We need the front leg and armrest for one side of a folding outdoor armchair, 100,000 a year, from a shop that can't press tube ends or weld. Measured from the front leg's axis at the floor, the armrest's axis is 636 mm up and takes a 330 mm foam pad for 25 mm tube, starting 52 mm back; 6 mm rivets cross the leg front to back at 100, 177.5 and 450 mm, a foot cap with a 3 mm sole goes underneath, and the rear end joins a 25 mm upright post 460 mm back with rivets at 528 and 548 mm, the upper one with a 36 mm grip. Someone pushes down with 350 N at mid-arm, a sitter's lean puts about 11 N m into the rear joint, and in the folded chair a flat link lies 20 mm ahead of the post's axis, its near edge 5 mm beside it at the lower rivet.

The arm is loaded at its middle, so I support it at both ends and run one tube from the floor, over the arm and down to the post. It is 25 x 2 mm 6061-T6: 350 N at mid-span gives about 39 N m, and over 770 mm³ that is 51 MPa.

Two bends of 50 mm radius lie in one plane. They leave a 345 mm straight for the pad and keep clear of every hole.

With no welding or end pressing, the tail is notched to the post's 12.5 mm radius, and riveted twice. Its edge first yields at about 12 N m, so the lean needs a test. The tail leans 7 degrees. At the upper rivet it stands 10.4 mm ahead of the post's face, which suits the 36 mm grip; at its lower end only 6.3 mm, so the folded link gets past.

The outside of the bends stretches by about 25%, and T6 breaks at about 10%. So the tube is sawn and bent over a mandrel as T4, then aged to T6, drilled and notched in a jig, and anodised. T4 too breaks at about 20% in a plain pull; a bend over a mandrel can go further, but trial bends must first show that the outside doesn't crack.

CAD program (OpenSCAD, mm):

```openscad
// Arm frame.

$fn = 96;

TUBE_D = 25;
RAIL_D = 19;
WALL = 2;  // set by the notched tail
BEND_R = 50;
DEPTH = 460;  // front leg to post
POST_TOP = 809;
ARM_Z = 636;
TAIL_END = 516;
TAIL_LEAN = 7;  // degrees: the tail is deep at its upper rivet, and slim below, where the folded link passes
TAIL_RIVET_Z = [528, 548];
RAIL_OFFSET = 14;  // from a leg's axis to that of the rail's end, which wraps it
RAIL_RIVET_Z = 100;
PIVOT_Z = 177.5;
LINK_Z = 450;
RIVET_D = 6;
HOLE_D = 6.2;
ROLL = [1.6, 0.23];
SOLE = 3;
TUBE_R = TUBE_D / 2;
LEG_HOLES = [RAIL_RIVET_Z, PIVOT_Z, LINK_Z];
FRAME_GRIP = TUBE_R + RAIL_OFFSET + RAIL_D / 2;  // the rail's rivets and the tail's upper one are alike
TAIL_SLOPE = tan(TAIL_LEAN);
TAIL_OFFSET = FRAME_GRIP - TUBE_R - TUBE_R * norm([1, TAIL_SLOPE]) - TAIL_SLOPE * ROLL[0] * RIVET_D / 2;

TAIL_BEND = 90 - TAIL_LEAN;
TAIL_SETBACK = BEND_R * tan(TAIL_BEND / 2);  // from the tail's corner to the ends of its bend
ARM_END = tail_y(ARM_Z) - TAIL_SETBACK;
TAIL_LENGTH = (ARM_Z - TAIL_END) / cos(TAIL_LEAN) - TAIL_SETBACK;
eps = 0.01;

// The tail's axis at height z.
function tail_y(z) = DEPTH - TAIL_OFFSET + TAIL_SLOPE * (TAIL_RIVET_Z[1] - z);

module bend(angle) {
    rotate_extrude(angle = angle)
        translate([BEND_R, 0])
            circle(d = d_safe($bend_d));
}

function d_safe(d) = d;

// A solid bar along the frame's centre line, longer by extra at both ends.
module bent_bar(d, extra = 0) {
    $bend_d = d;

    // drawn flat, with depth along x and height along y
    rotate([90, 0, 90]) {
        // leg
        translate([0, SOLE - extra, 0])
            rotate([-90, 0, 0])
                cylinder(d = d, h = ARM_Z - BEND_R - SOLE + extra + eps);
        translate([BEND_R, ARM_Z - BEND_R, 0])
            rotate(90)
                bend(90);

        // arm
        translate([BEND_R - eps, ARM_Z, 0])
            rotate([0, 90, 0])
                cylinder(d = d, h = ARM_END - BEND_R + 2 * eps);
        translate([ARM_END, ARM_Z - BEND_R, 0])
            rotate(TAIL_LEAN)
                bend(TAIL_BEND);

        // tail
        translate([tail_y(TAIL_END), TAIL_END, 0])
            rotate(TAIL_LEAN)
                translate([0, -extra, 0])
                    rotate([-90, 0, 0])
                        cylinder(d = d, h = TAIL_LENGTH + extra + eps);
    }
}

module bent_tube(d, wall) {
    difference() {
        bent_bar(d);
        bent_bar(d - 2 * wall, extra = 1);
    }
}

// Rivet holes from front to back at heights z, so far to each side of y.
module cross_holes(heights, y = 0, reach = TUBE_D) {
    for (z = heights)
        translate([0, y, z])
            rotate([90, 0, 0])
                cylinder(d = HOLE_D, h = 2 * reach, center = true);
}

module post() {
    translate([0, DEPTH, 0])
        cylinder(r = TUBE_R, h = POST_TOP);
}

difference() {
    bent_tube(TUBE_D, WALL);
    post();  // the saddle is notched, not pressed
    cross_holes(LEG_HOLES);
    cross_holes(TAIL_RIVET_Z, y = DEPTH);
}
```
